- Shows the tilt of a pump plate, 0 to 10 degrees, to the nearest degree.
- Positions are from the pivot line, forwards and up.
- It is fixed to the plate's top edge: 6.35 mm deep, centred 12.3 forwards, 48.5 up, with #4-40 threads at ±6.6 mm across. A thumb tab lies on top and shares the screws.
- It is read against the front edge of a fixed cover, 6.6 forwards, whose underside is 49.3 up.
- Under the cover is a track 10.2 wide, with its floor 47.8 up, ending 5.4 behind the pivot in corners of 2.5 radius.
- The plate travels from -0.6 to 10.6 degrees.
- The zero must be adjustable by half a degree either way.
- Solvent wipes must not remove the marks.
- 600 a year.

Height is tight, so this is a flat strip 0.61 mm thick. Its top lies 49.11 up, 0.19 under the cover. As the plate tilts, the tail's end first rises by 0.09, which still leaves 0.1 mm, or 0.05 mm with the scale set fully back.

A 9.5 mm tongue runs back in the track with 0.35 mm on each side. It ends 3 mm behind the pivot, so the 10-degree mark is still 1 mm from its end. At a radius of 49 mm the marks lie about 0.86 mm apart, wide enough to read a degree. They are engraved 0.3 deep, so wiping can't remove them; 0, 5 and 10 are 6 mm long and the others 3.

The screw holes are slots, 1 mm longer than wide. With their 0.18 mm of slack round the screws, that shifts the scale by 0.68 mm, or 0.8 degrees, each way. With the scale set 0.5 mm back and the plate at -0.6 degrees, square corners on the tongue would clear the track's rounded ones by only 0.08 mm, less than the slack, so they could touch. The tail's two corners are therefore cut off by 1 mm at 45 degrees, which leaves 0.17 mm with the slack all taken up to one side. Hard 301 strip stays flat when cut this thin, and one laser job engraves and cuts it.

CAD program (build123d, mm):

```python
"""Scale tab.

The origin is the middle of the plate's top edge, 12.3 forwards of the pivot line and 48.5 up. Y is forwards and Z up.
"""

from collections import namedtuple
from math import cos, radians, sin
from build123d import *

Thread = namedtuple("Thread", "name d pitch drill clear")
NO4 = Thread("#4-40", 2.84, 0.635, 2.25, 3.2)
UPRIGHT_T, BLOCK_T, PLATE_GAP, PLATE_T = 15.2, 20.6, 2.5, 6.35
BLOCK_END = UPRIGHT_T + BLOCK_T
PLATE_Z = BLOCK_END + PLATE_GAP
PIVOT_Z, CRANK, TILT = 29.2, 9.8, 10  # the pivot line is CRANK below the motor shaft's axis, from which PLATE_TOP is measured
PLATE_TOP = 38.7
TAB_SCREW_X = 6.6
TAB_W = 19.05
SCALE_T, SCALE_W, SCALE_TAIL = 0.61, 9.5, 3  # the tail runs on behind the pivot
SCALE_SHIFT = 1  # slots, to zero the scale
SCALE_CHAMFER = 1  # the tail's corners pass the rounded ones of the track
TICK_W, TICK_H, TICK_SHORT, TICK_LONG = 0.15, 0.3, 3, 6
SIDES = (-1, 1)
SCALE_END = PIVOT_Z - SCALE_TAIL - PLATE_Z - PLATE_T / 2


def scale_ticks():
    """(y, length) of each degree, read at the top cover's front edge."""
    high = PLATE_TOP + SCALE_T + CRANK
    return [((BLOCK_END - PIVOT_Z - high * sin(radians(k))) / cos(radians(k)) + SCALE_END + SCALE_TAIL, TICK_SHORT if k % 5 else TICK_LONG) for k in range(TILT + 1)]


with BuildPart() as tab:
    with BuildSketch():
        Rectangle(TAB_W, PLATE_T)
        Rectangle(SCALE_W, -SCALE_END, align=(Align.CENTER, Align.MAX))
        with Locations([(s * TAB_SCREW_X, 0) for s in SIDES]):
            SlotCenterToCenter(SCALE_SHIFT, NO4.clear, rotation=90, mode=Mode.SUBTRACT)
    extrude(amount=SCALE_T)
    chamfer(tab.edges().filter_by(Axis.Z).group_by(Axis.Y)[0], SCALE_CHAMFER)
    with BuildSketch(Plane.XY.offset(SCALE_T)):
        for y, length in scale_ticks():
            with Locations((0, y)):
                Rectangle(length, TICK_W)
    extrude(amount=-TICK_H, mode=Mode.SUBTRACT)

result = tab.part
```
